Behind each thigh of an exosuit, a small slider runs on two spring stacks, and the thigh strap pulls it forward. This plate is the slider's front.

Datum: the plate's centre, on its rear face; x across, y up, mm. A guide block, 51 wide and 24 high, sits against the rear face, with M3 threads at (±21.5, ±6). The strap is 38 mm webbing, 1.5 thick. It lies across the front of the plate, passes to the rear on each side of the guide, and comes forward again round the plate's ends. A tether loop of 25 mm webbing wraps the top edge, in the middle.

The strap pulls forward with 120 N in a normal lift and 250 N at worst, half on each side. It shifts a little with every bend, up to 1,000 a day, and must not fray. Sweat. 100 a year.

Webbing decides most of this part. Each end has a slot 40 mm high for the 38 mm strap, with a 5 mm bar outside it. A third slot, 27 × 4 mm, leaves a 4 mm bar along the top for the tether loop. All three slots lie clear of the guide block, which gives a plate of 88 × 48 mm.

The end bars carry the load. The strap turns back round each bar, so both its runs pull on it, with 2 × 125 N at worst. Spread over 40 mm, that bends the bar with 250 × 40 / 8 = 1,250 N mm. Over 5 × 3² / 6 = 7.5 mm³ that is 167 MPa, and 80 in a normal lift, so 3 mm of 6061-T6 is enough.

It is laser cut. A raw cut edge would saw through the strap, so the plate is tumbled until the bars are smooth, and then anodised. The four M3 screws are countersunk from the front, where the strap lies over them.

The model, in FreeCAD:

```python
"""Leg slider plate."""

import math

import FreeCAD as App
import Part
from FreeCAD import Vector

SIDES = (1, -1)
CLEAR = {2: 2.4, 2.5: 3.1, 3: 3.4, 4: 4.5, 5: 5.5}
SUNK_HEAD = 2.24  # ISO 10642: head over thread diameter
SHEET = 3
LEG_PLATE_W = 88
LEG_PLATE_H = 48
STRAP_BAR, STRAP_SLOT, TETHER_BAR, TETHER_SLOT = 5, (5.5, 40), 4, (27, 4)
GUIDE_SCREWS = [(a * 21.5, b * 6) for a in SIDES for b in SIDES]


def rounded_block(width, height, radius, x=0, y=0):
    """Block of sheet thickness, centred on x, y, with rounded upright edges."""
    block = Part.makeBox(width, height, SHEET, Vector(x - width / 2, y - height / 2, 0))
    upright = [e for e in block.Edges if abs(e.CenterOfMass.z - SHEET / 2) < 1e-6]
    return block.makeFillet(radius, upright)


plate = rounded_block(LEG_PLATE_W, LEG_PLATE_H, 2)
for s in SIDES:
    plate = plate.cut(rounded_block(*STRAP_SLOT, 2, x=s * (LEG_PLATE_W / 2 - STRAP_BAR - STRAP_SLOT[0] / 2)))
plate = plate.cut(rounded_block(*TETHER_SLOT, 1.5, y=LEG_PLATE_H / 2 - TETHER_BAR - TETHER_SLOT[1] / 2))

head_radius = SUNK_HEAD * 3 / 2
sink_depth = head_radius / math.tan(math.radians(90 / 2))
for x, y in GUIDE_SCREWS:
    top = Vector(x, y, SHEET)
    plate = plate.cut(Part.makeCylinder(CLEAR[3] / 2, SHEET + 2, Vector(x, y, -1)))
    plate = plate.cut(Part.makeCone(head_radius, 0, sink_depth, top, Vector(0, 0, -1)))

result = plate
Part.show(result)
```
